Job: join the upper end of a table leg to the frame above it, so that a buyer can bolt the leg on from below.

The leg is a steel tube 50 mm square with 4 mm corner radii, welded under your part and centred on the datum axis. Above is a flat steel face 105 mm square, also centred, with M10 threads at (±35, ±35). The screws are M10 x 20 with washers 20 mm across and 2 mm thick. They should reach 10 mm into the threads and no further, since tubes lie just above. A key must reach them beside the leg.

The joint carries 2.3 kN downward and an estimated bending moment of 320 Nm. It stands in a welding shop and must not rust. Quantity: four a table, 1200 a year.

The screws set the thickness: 20 mm less a 2 mm washer and 10 mm of thread leaves 8 mm, a stock plate. Strength agrees. The moment puts 320 Nm / 70 mm = 4.6 kN on a pair of screws, 10 mm outside the leg's face. Across the 94 mm width that bends the plate to about 46 N/mm², far below the yield of S355.

At 94 mm square, the plate reaches 2 mm past the washers and stays inside the face above. The washers sit diagonally off the leg's corners, nearly 6 mm away, which leaves space for the weld bead and the key.

Laser cutting makes the outline and the four 11 mm clearance holes in one go. The extra millimetre absorbs the scatter from welding. Corners are rounded to 5 mm, and the plate is tumbled so that the powder coat holds on its edges.

CAD program (build123d, mm):

```python
"""Head plate."""

from build123d import *

MOUNT_PITCH = 70
M10_CLEAR = 11
PLATE_R = 5
HEAD_T = 8  # with a 2 washer, an M10 x 20 screw goes 10 into the threads above
HEAD_PLATE = 94


def row(count, pitch):
    """Evenly spaced places about zero."""
    return [(k - (count - 1) / 2) * pitch for k in range(count)]


MOUNT_HOLES = [(x, y) for x in row(2, MOUNT_PITCH) for y in row(2, MOUNT_PITCH)]
length = HEAD_PLATE
width = HEAD_PLATE
thickness = HEAD_T
holes = {M10_CLEAR: MOUNT_HOLES}

with BuildPart() as flat:
    with BuildSketch():
        RectangleRounded(length, width, PLATE_R)
        for d, places in holes.items():
            with Locations(places):
                Circle(d / 2, mode=Mode.SUBTRACT)
    extrude(amount=thickness)

result = flat.part
```
